- End wall of a weatherproof electrics box; it also carries the cooling fan.
- Datum: the box's lower front corner; x to the rear, z up.
- It closes a folded sheet shell whose outer section runs from 0,0 up to 0,249, back to 85,249, down to 265,105 and to 265,0, with 3.9 mm outside bends.
- Fan, outside: 112 × 96 mm body, 36 mm deep, 76 mm bore, two M5 threads 96 mm apart. Its lead enters behind the body, 40 mm forward of its middle and 36 mm below it.
- Inside, a contactor stands close to the wall from x 70 to 160, the top of its case at z 58.
- Outside, a 32 mm cage tube slopes past, through x 186, z 153 and x 245, z 90.
- Rain and dust.
- 300 a year.

The shell gives the wall its outline, so the real choice is where the fan goes. I put its middle at x 95, z 105. The 76 mm opening then starts at z 67, above the contactor's case, so the air passes over it. The fan's nearest corner clears the sloping cage tube by at least 9 mm.

The wall is flat 1.9 mm S235, laser cut with no folds. It lies against the ends of the shell, and its corners have the same 3.9 mm radius as the bends, so the weld runs along an even edge all round.

Two 5.5 mm holes take the fan's screws from inside. A 10 mm hole for the lead sits 40 mm forward of the fan's middle and 36 mm below it, at x 55, z 69, under the fan's body and out of the rain. The body would cover a hole 36 mm above the middle just as well, but that would miss the lead by 72 mm.

The model, in FreeCAD:

```python
"""Box right side. The box's lower front corner, the brief's datum, lies at x 1100, z 350.04 here; the middle of the sheet is y 0."""

import FreeCAD as App
import Part
from FreeCAD import Vector

T15 = 1.52
T2 = 1.9
T27 = 2.66
T3 = 3.04
T5 = 4.76
T6 = 6.35
BEND = {T15: 2, T2: 2, T27: 3, T3: 3.2, T5: 5, T6: 9}  # inside bend radius of each gauge
CLEAR = {3: 3.4, 4: 4.5, 5: 5.5, 6: 6.6, 8: 9, 10: 11, 12: 13.5}  # ISO 273 clearance holes
TAIL_X = 1365
FENDER_HIGH = 347
BOX_X = 1100
BOX_TOP = 599
BOX_RIDGE = 1185
BOX_TAIL = 455
BOX_SEAMS = (462, 441)
BOX_FLOOR = FENDER_HIGH + T3
FAN = (1195, 455)
FAN_HOLES = 96
FAN_D = 76
FAN_LEAD = (-40, 36)  # from the fan's middle: along x, and down


def punch(sheet, d, *points):
    tools = [Part.makeCylinder(d / 2, 2 * T2, Vector(x, -T2, z), Vector(0, 1, 0)) for x, z in points]
    return sheet.cut(tools)


ROOF = [(BOX_X, BOX_SEAMS[0]), (BOX_X, BOX_TOP), (BOX_RIDGE, BOX_TOP), (TAIL_X, BOX_TAIL), (TAIL_X, BOX_SEAMS[1])]


def pair(centre, spacing):
    return [(centre[0] + way * spacing / 2, centre[1]) for way in (-1, 1)]


def box_side(*holes):
    corners = [Vector(x, -T2 / 2, z) for x, z in [(BOX_X, BOX_FLOOR), *ROOF[1:4], (TAIL_X, BOX_FLOOR)]]
    side = Part.Face(Part.makePolygon(corners + corners[:1])).extrude(Vector(0, T2, 0))
    # the edges through the sheet's thickness
    side = side.makeFillet(BEND[T2] + T2, [e for e in side.Edges if e.BoundBox.YLength > T2 / 2])
    for d, points in holes:
        side = punch(side, d, *points)
    return side


result = box_side((FAN_D, [FAN]), (CLEAR[5], pair(FAN, FAN_HOLES)), (10, [(FAN[0] + FAN_LEAD[0], FAN[1] - FAN_LEAD[1])]))
Part.show(result)
```
